An indexer's hand lever swings a collar round the spindle, and a sliding pawl in the collar takes the spindle along on the down stroke only. Heights are along the pawl's path, from the level of the spindle's axis.

- Guide: an 8 mm bore in the collar, its centre line 11.5 beside that axis.
- Ratchet: 24 gaps, each a flat-floored round pocket 10 mm wide. The floor is at 25.8; one wall is steep, 7 beside the axis and 2.3 high, and on the other side the floor runs out through the rim.
- On the return the pawl must rise 2.2 mm.
- Spring: 6.5 mm outside, 5.3 inside, about 10 long as fitted, under a plug at 46.5.
- A hard push of 150 N on the lever puts 830 N sideways on the tip.
- 1,000 a year, oiled.

Because the pockets are round, the pawl can be a plain round pin: it needs no key or flat to hold it the right way round, and it drives in any position.

It is 7.96 mm across, for 0.04 clearance in the guide, and 11 mm long in the body. The end is flat and square, so it sits on the pocket's floor, with its side 0.5 mm short of the steep wall. The collar turns 1.1° to close that gap, so the pawl leans by as much when it drives: the wall's top corner bears first, and 0.04 mm stays open at the floor. On the way back, the floor that runs out through the rim lifts it.

A stem 3.5 mm across and 4 long centres the spring. It ends 5.7 mm under the plug, well over the 2.2 mm lift. The corner at its foot is rounded.

Shear is only 830 / 50 = 17 MPa; wear of the edge decides the material. O1 is turned, hardened to about 56 HRC, and ground on the diameter and the working end.

CAD program (build123d, mm):

```python
"""Pawl. Its working end is at z = 0, which is height 25.8 when it rests on the pocket's floor; the stem points up."""

from build123d import *

PLAY = 0.04
PAWL_D = 8
PAWL_L = 11
PAWL_STEM_D = 3.5
PAWL_STEM_L = 4


def outline(*corners):
    """A face through the corners (x, y), or (x, y, radius) where one is rounded."""
    with BuildSketch() as sketch:
        Polygon(*[c[:2] for c in corners], align=None)
        for x, y, radius in (c for c in corners if len(c) == 3):
            fillet(sketch.vertices().sort_by_distance((x, y, 0))[0], radius)
    return sketch.face()


def section(*corners):
    """The half section of a turned piece, from (diameter, station) corners."""
    return Plane.XZ * outline(*[(c[0] / 2, *c[1:]) for c in corners])


d = PAWL_D - PLAY
with BuildPart() as pawl:
    revolve(section((0, 0), (d, 0), (d, PAWL_L), (PAWL_STEM_D, PAWL_L, 0.8), (PAWL_STEM_D, PAWL_L + PAWL_STEM_L), (0, PAWL_L + PAWL_STEM_L)), Axis.Z)

result = pawl.part
```
